- Holds a small loudspeaker against the inside of a toy's back shell, so that it seals and doesn't buzz.
- Datum: the speaker's axis and the front face of its rim; depths run backward from there.
- Speaker: 28 mm across; the rim's rear face is 1.1 mm deep. Behind it the basket is 23.4 mm across, and the magnet ends at 5 mm.
- Its solder pads and wires sit on the back, 8.9 mm below the axis, and must stay free.
- A foam ring in front of the rim is to be squeezed from 1.5 to 1 mm.
- The shell offers two bosses with 1.8 mm pilot holes, 16.5 mm to each side and 3.5 mm below the axis, their faces 3.8 mm deep.
- The toy is dropped onto hard floors; the speaker weighs 5.5 g.
- Yearly need: 150,000.

The foam needs even pressure all round, so the clamp is a ring rather than two fingers. Its front edge bears on the rim between 24.8 and 27.6 mm across, which clears the basket by 0.7 mm on each side. The middle stays open for magnet, pads and wires.

Two ears, 5 mm wide and 1.5 mm thick, run out to the bosses and have 2.5 mm holes for thread-forming screws. The ring meets the rim while the foam is still 1.5 mm thick and the ears stand 0.5 mm off the bosses; the screws then close that gap. So the bosses set the foam's squeeze, not the screwdriver.

It is moulded in ABS. The ring's wall is 1.4 mm at its front edge and 1.6 mm at the back, so it leaves a simple mould that parts at its back.

The model, in CadQuery:

```python
"""Speaker clamp. Its origin is the brief's datum; z points out of the speaker's front, so depths are negative, and y points up."""

import cadquery as cq

CLEAR_D = 2.5
SPEAKER_AT = (16, 45)  # the datum's y, z in the toy, where y runs out through the back shell and z up
SPEAKER_D = 28
SPEAKER_RIM_H = 0.6
CLAMP_SCREW = (16.5, 12.2, 41.5)  # x, y, z of the boss's face, also in the toy
CLAMP_T = 1.5


def make_speaker_clamp():
    rim, seat, ears = SPEAKER_D / 2, CLAMP_SCREW[1] - SPEAKER_AT[0], CLAMP_SCREW[2] - SPEAKER_AT[1]
    ring = (
        cq.Workplane("XZ")
        .polyline([(rim - 1.6, -SPEAKER_RIM_H - 0.5), (rim - 0.2, -SPEAKER_RIM_H - 0.5), (rim - 0.1, seat - CLAMP_T), (rim - 1.7, seat - CLAMP_T)])
        .close()
        .revolve(360, (0, 0), (0, 1))
    )
    lugs = (
        cq.Workplane("XY", origin=(0, 0, seat))
        .pushPoints([(0, ears)])
        .slot2D(2 * CLAMP_SCREW[0] + 5, 5)
        .pushPoints([(CLAMP_SCREW[0], ears), (-CLAMP_SCREW[0], ears)])
        .circle(CLEAR_D / 2)
        .extrude(-CLAMP_T)
        .moveTo(0, 0)
        .circle(rim - 1)
        .cutBlind(-CLAMP_T)
    )
    return ring.union(lugs)


result = make_speaker_clamp()
```
